Every joint of a small walking robot is a servo inside a metal yoke. The horn drives one cheek of the yoke; the other cheek needs a pivot on the servo's back.

Heights are from the face of the boss on the servo's back, which is 12 mm in diameter with a central M3 thread 9 mm deep.
- The cheek is 1.5 mm thick with an 8 mm hole. Its inner face is nominally at 1.0 mm, but folded yokes vary in width and must not bind.
- The pivot also keeps the cheek from slipping off.
- Radial load up to 28 N, turning back and forth, without grease.
- At the hips, nothing may stand higher than 8 mm, screw included.
- M3 × 10 pan-head screws are in stock, with heads 5.6 mm in diameter and 2.4 mm high.

Each robot has 21 joints, so 2,100 are needed a year.

Running dry against a metal cheek calls for a slippery plastic, and acetal turns well from rod. At 2,100 a year a lathe keeps up, and one chucking makes bore, barrel and shoulder run true.

The barrel is 7.8 mm in the 8 mm hole. On 1.5 mm of sheet, 28 N gives 2.4 MPa, a light load for acetal. The barrel is 3 mm long, so the cheek has 1 mm free below it and 0.5 mm above: a yoke that is folded a little wide floats instead of binding.

A 10.5 mm cap overlaps the hole by 1.25 mm all round and keeps the cheek on. It is 3 mm thick, with a counterbore 6 mm wide and 2 mm deep for the screw head, so the whole stands 6.4 mm high. The screw clamps 4 mm of acetal and has 6 mm in the thread. Both ends have 0.4 mm chamfers.

The part in CadQuery (millimetres):

```python
"""Idler bush. Seats on the servo's back boss at z = 0; the fork's cheek turns on its barrel, under the cap."""

import cadquery as cq

SHEET = 1.5
M3_HOLE = 3.4
BOSS_Z = 19.5
HORN_Z = 20.5
FORK_SPAN = 2 * (HORN_Z + SHEET)
BUSH_D, CAP_D, CAP_T, CAP_BORE, CAP_SINK = 7.8, 10.5, 3, 6, 2
CAP_PLAY = 0.5  # the idler cheek floats, so that a wide fork does not bind
BUSH_EDGE = 0.4
BUSH_L = FORK_SPAN / 2 + CAP_PLAY - BOSS_Z

result = (
    cq.Workplane("XY")
    .circle(BUSH_D / 2)
    .extrude(BUSH_L)
    .faces(">Z")
    .workplane()
    .circle(CAP_D / 2)
    .extrude(CAP_T)
    .faces("<Z or >Z")
    .edges()
    .chamfer(BUSH_EDGE)
    .faces(">Z")
    .workplane()
    .cboreHole(M3_HOLE, CAP_BORE, CAP_SINK)
)
```
